- A robot vacuum has a single start button in its top deck. This part carries the finger's push down to a switch on the circuit board.
- Heights are from the top of the switch's plunger, on the button's axis.
- Switch: plunger 3.5 mm across, 0.25 mm of travel, clicks at 1.6 N.
- Deck: underside at 13.9 mm; a round dish with its floor at 15.0; deck surface at 15.9; hole 10.5 mm across.
- Guide tube under the deck: 13.5 mm bore, from 13.9 down to 8.6 mm.
- It goes in from below, must not fall out, and must not hold the switch down when the deck sits slightly low.
- Abuse: a 20 N push.
- 100,000 a year.

The switch lies 14 mm below the deck, so the button is a cap with a long central stem. ABS is moulded to size and needs no finishing.

The cap is 10 mm across in a 10.5 mm hole. A 13 mm flange runs in the guide tube, keeps the button upright and traps it under the deck. The flange stands 0.6 mm below the deck's underside. That gap absorbs up to 0.6 mm of height error in board and deck before the switch is preloaded. The top stands 0.7 mm above the dish's floor, enough to feel, yet below the deck's surface.

The stem is 2.6 mm across at its foot, inside the 3.5 mm plunger. A 20 N push gives 20 / 5.3 mm² = 4 MPa. The cap is hollow round the stem, with a 1.5 mm top. The stem itself is still a thick core: it is 3 mm across where it meets the top, twice the top's thickness, and will leave a sink mark in the middle of the face. To keep the face flat, the stem must be changed before the mould is cut to two crossed ribs, 0.9 mm thick at the top and 0.6 mm at the foot, and 2.6 mm wide there. The foot then has 2 × 2.6 × 0.6 − 0.6² = 2.8 mm², and a 20 N push gives 7 MPa, which ABS bears easily.

The part in CadQuery (millimetres):

```python
"""Button. z is the height over the floor under the robot; the top of the switch's plunger lies at z = 50.6."""

import cadquery as cq

WALL = 2  # shell, lid and chassis
DECK_Z = 66.5
UNDER_DECK_Z = DECK_Z - WALL
BUTTON_D = 10
BUTTON_Z = 66.3
BUTTON_FLANGE = 13
BUTTON_LIFT = 0.6
BOARD_Z = 44
BOARD_T = 1.6
TACT_H = 5


foot, shoulder = BOARD_Z + BOARD_T + TACT_H, UNDER_DECK_Z - BUTTON_LIFT
flange = shoulder - 1.4
button = (
    cq.Workplane("XZ")
    .polyline([
        (0, foot),
        (1.3, foot),
        (1.5, UNDER_DECK_Z + 0.3),
        (BUTTON_D / 2 - 1.4, UNDER_DECK_Z + 0.3),
        (BUTTON_D / 2 - 1.3, flange),
        (BUTTON_FLANGE / 2, flange),
        (BUTTON_FLANGE / 2, shoulder),
        (BUTTON_D / 2, shoulder),
        (BUTTON_D / 2, BUTTON_Z),
        (0, BUTTON_Z),
    ])
    .close()
    .revolve(360, (0, 0, 0), (0, 1, 0))
    .faces(">Z")
    .edges()
    .fillet(0.5)
)

result = button
```
